You're designing the sliding sleeve of a hand valve on a vacuum lifter. It runs on a fixed barrel, 19.88 mm across, between a shoulder at z 0 and a nut at z 50, with a 10 mm stroke.

The barrel carries three O-rings of 2 mm cord, 20.5 across when free, at z 17.5, 34.5 and 43.5. Reserve ports open at z 27.5 to 31.5, pad ports at 37 to 41. With the sleeve against the nut, reserve and pad must be joined and sealed from the air. Slid to the shoulder, it must first shut off the reserve, then vent the pad. The rings mustn't meet a sharp edge.

A lock button stands 2.7 mm out of the barrel, its rear flank at z 8, and must stop the sleeve before the reserve is shut off. Wet gloves work it. Stay within 26 mm of the axis. Make 150 a year.

Barrel length less stroke gives a sleeve 40 mm long. The bore is 20 mm, which squeezes each ring by 0.25 mm at the radius.

A chamber inside, 22.2 mm across, runs from 19 to 28 mm behind the front face. Against the nut it lies over the middle ring and joins both sets of ports. After about 2.7 mm of travel the bore closes on that ring. At about 6 mm the rear end uncovers the last ring and the pad fills with air. The chamber ends in 3 mm ramps of 20 degrees, and both mouths have tapered lead-ins, so no ring meets an edge.

The front face starts 2 mm behind the button, so it is stopped before the reserve closes.

It is turned from 6061-T6 and anodised red. For gloves it is 34 mm thick, with five grooves and a 37 mm flange to push on.

The model, in build123d:

```python
"""Valve sleeve."""

"""Origin in the middle of its front face, which lies at the barrel's z 10 when the sleeve is against the nut. There its chamber bridges the middle O-ring. Slid forward it first closes on that ring, then uncovers the last one and vents the pad."""

from build123d import *

BARREL_D = 20
SLEEVE_D, SLEEVE_L, FLANGE_D, FLANGE_L = 34, 40, 37, 8
RIB_FIRST, RIB_PITCH, RIB_COUNT, RIB_GAP, RIB_ROOT = 12, 4, 5, 1.5, 32
CHAMBER, CHAMBER_D, RAMP_L, LEAD_IN = (19, 28), 22.2, 3, (0.5, 1.4)


def half_section(*points):
    """Half the section of a round piece, as (radius, z)."""
    with BuildSketch(Plane.XZ) as sketch:
        Polygon(*points, align=None)
    return sketch.sketch


def ring(outer, inner, z=0):
    with BuildSketch(Plane.XY.offset(z)) as sketch:
        Circle(outer / 2)
        if inner:
            Circle(inner / 2, mode=Mode.SUBTRACT)
    return sketch.sketch


bore, flange, grip = BARREL_D / 2, FLANGE_D / 2, SLEEVE_D / 2
mouth, start, end = bore + LEAD_IN[0], *CHAMBER
with BuildPart() as sleeve:
    revolve(half_section((mouth, 0), (flange - 1, 0), (flange, 1), (flange, FLANGE_L - 1.5), (grip, FLANGE_L), (grip, SLEEVE_L - 1),
                         (grip - 1, SLEEVE_L), (mouth, SLEEVE_L), (bore, SLEEVE_L - LEAD_IN[1]), (bore, LEAD_IN[1])), Axis.Z)
    for k in range(RIB_COUNT):
        extrude(ring(FLANGE_D, RIB_ROOT, RIB_FIRST + k * RIB_PITCH), RIB_GAP, mode=Mode.SUBTRACT)
    revolve(half_section((bore, start), (CHAMBER_D / 2, start + RAMP_L), (CHAMBER_D / 2, end - RAMP_L), (bore, end)), Axis.Z, mode=Mode.SUBTRACT)

result = sleeve.part
```
